- Carries a robot joint's motor rotor and drives the gear's wave generator; a cable tube, 15 across, passes through it.
- Datum: wave generator's mounting face, z = 0, z rearward.
- Wave generator: 25 bore over z 0 to 3; four M2 screws on a 21 circle, from the front; a 17.4 opening ahead of z = 0.
- Shaft seal for a 17 mm shaft: lip at z -7.4. The output plate lies at z -9.7.
- Front bearing: 25 bore, z 11.1 to 15.1.
- Aluminium rotor hub: bore 20.5, z 16.6 to 27.6.
- Rear bearing: 20 bore, z 27.6 to 31.6. A wave spring behind its outer ring pushes it forward with 70 N.
- Nut M20 x 0.5: z 31.6 to 37.6; it clamps rear bearing and hub forward.
- 0.48 N m, 49 N rearward thrust, 4,950 rpm. Seats within 0.01 of one axis.

Four seats must run on one axis, and a seal rubs on one end, so the shaft is 42CrMo4: turned, hardened on the nose to 55 HRC, then ground on all seats in one holding. Left as supplied, at about 30 HRC, the nose would be grooved by the seal, which rubs at 4.4 m/s. Strength hardly counts. At the 19.5 waist the torque gives about 0.5 MPa.

- The 15.4 bore leaves the tube 0.2 all round.
- The nose is 17 across with a 0.8 wall. It reaches z -9.1, which puts the seal's lip on the full diameter and leaves 0.6 to the plate.
- A 6 mm flange takes the M2 threads and centres the wave generator at 24.995.
- A collar 27 across and 1.5 thick parts the front bearing from the hub. The spring holds it against the front bearing with 70 N, of which the rearward thrust leaves 21 N.
- The hub's seat is 20.55. Of that 0.05 press, about 0.02 goes when the aluminium hub warms to 90 °C.
- Reliefs 1.1 wide let the wheel run out at the collar and end the thread cleanly.

The part in build123d (millimetres):

```python
"""Motor shaft."""

from math import cos, radians, sin
from build123d import *

CLOSE_FIT = 0.005
GRIP_FIT = 0.005
EDGE = 0.3  # edge breaks and lead-ins
M2 = 2
M3 = 3
TUBE_D = 15
SHAFT_SEAL = (17, 23, 3)  # bore, outside, width; it runs on the motor shaft's nose and keeps the gear's grease from the boards
CAM_Z = 7.9
CAM_W = 6
CAM_PCD = 21
CAM_SCREW_ANGLES = [45, 135, 225, 315]
FRONT_BEARING = (25, 32, 4)
REAR_BEARING = (20, 27, 4)
FRONT_BEARING_Z = 25
REAR_BEARING_Z = 41.5
TAP_DRILL = {M2: 1.6, M3: 2.5}
SHAFT_Z = CAM_Z + CAM_W
SHAFT_BORE = TUBE_D + 0.4
SHAFT_NOSE_L, SHAFT_NOSE_LEAD = 9.1, 0.8  # the nose passes through the cam to the shaft seal
SHAFT_FLANGE_H, WAIST_D, WAIST_W, COLLAR_D, COLLAR_H = 6, 19.5, 4.2, 27, 1.5
HUB_BORE = 20.5
HUB_PRESS = 0.05
RELIEF_W, RELIEF_DEPTH = 1.1, 0.4
CAM_THREAD = 3.3
CAM_DRILL = 4.3
COLLAR_Z = FRONT_BEARING_Z + FRONT_BEARING[2]
HUB_Z = COLLAR_Z + COLLAR_H
NUT_Z = REAR_BEARING_Z + REAR_BEARING[2]
NUT_H = 6


def polar(r, angle):
    return r * cos(radians(angle)), r * sin(radians(angle))


def circle_of(d, angles, z=0):
    return [(*polar(d / 2, a), z) for a in angles]


def half_section(*corners):
    """The outline of a turned piece from (diameter, z) corners."""
    with BuildSketch(Plane.XZ) as outline:
        with BuildLine():
            Polyline([(d / 2, z) for d, z in corners], close=True)
        make_face()
    return outline.sketch


def annulus(d, bore, z=0):
    with BuildSketch(Plane.XY.offset(z)) as outline:
        Circle(d / 2)
        Circle(bore / 2, mode=Mode.SUBTRACT)
    return outline.sketch


def rims(part, *places):
    """The round edges at these (diameter, z)."""
    return [e for e in part.edges().filter_by(GeomType.CIRCLE) for d, z in places if abs(e.radius - d / 2) < 1e-4 and abs(e.arc_center.Z - z) < 1e-4]


def shaft_steps():
    """Heights from the cam's face: bearing seat, collar, hub seat, rear bearing seat, thread, end."""
    return [z - SHAFT_Z for z in (SHAFT_Z + SHAFT_FLANGE_H + WAIST_W, COLLAR_Z, HUB_Z, REAR_BEARING_Z - 2 * EDGE, NUT_Z - EDGE + RELIEF_W, NUT_Z + NUT_H)]


def shaft_diameters():
    """The cam's pilot, and the seats of front bearing, hub and rear bearing."""
    return FRONT_BEARING[0] - CLOSE_FIT, FRONT_BEARING[0] + GRIP_FIT, HUB_BORE + HUB_PRESS, REAR_BEARING[0]


seat, collar, hub, rear, thread, end = shaft_steps()
pilot, front, press, back = shaft_diameters()
nose, tip = SHAFT_SEAL[0], -SHAFT_NOSE_L
with BuildPart() as shaft:
    revolve(half_section((SHAFT_BORE, tip), (nose - 2 * EDGE, tip), (nose, tip + SHAFT_NOSE_LEAD), (nose, 0),
                         (pilot, 0), (pilot, SHAFT_FLANGE_H), (WAIST_D, SHAFT_FLANGE_H), (WAIST_D, seat), (front, seat), (front, collar),
                         (COLLAR_D, collar), (COLLAR_D, hub), (press, hub), (press, rear - EDGE), (back, rear), (back, end), (SHAFT_BORE, end)), Axis.Z)
    chamfer(rims(shaft, (pilot, 0), (front, seat), (back, end), (SHAFT_BORE, end)), EDGE)
    chamfer(rims(shaft, (SHAFT_BORE, tip)), EDGE / 2)
    # Reliefs for the grinding wheel and the M20 x 0.5 thread
    for d, z in ((front, collar - RELIEF_W), (press, hub), (back, thread - RELIEF_W)):
        extrude(annulus(d + 1, d - 2 * RELIEF_DEPTH, z), RELIEF_W, mode=Mode.SUBTRACT)
    with Locations([Pos(p) * Rot(180, 0, 0) for p in circle_of(CAM_PCD, CAM_SCREW_ANGLES)]):
        Hole(M2 / 2, CAM_THREAD)
        Hole(TAP_DRILL[M2] / 2, CAM_DRILL)

result = shaft.part
```
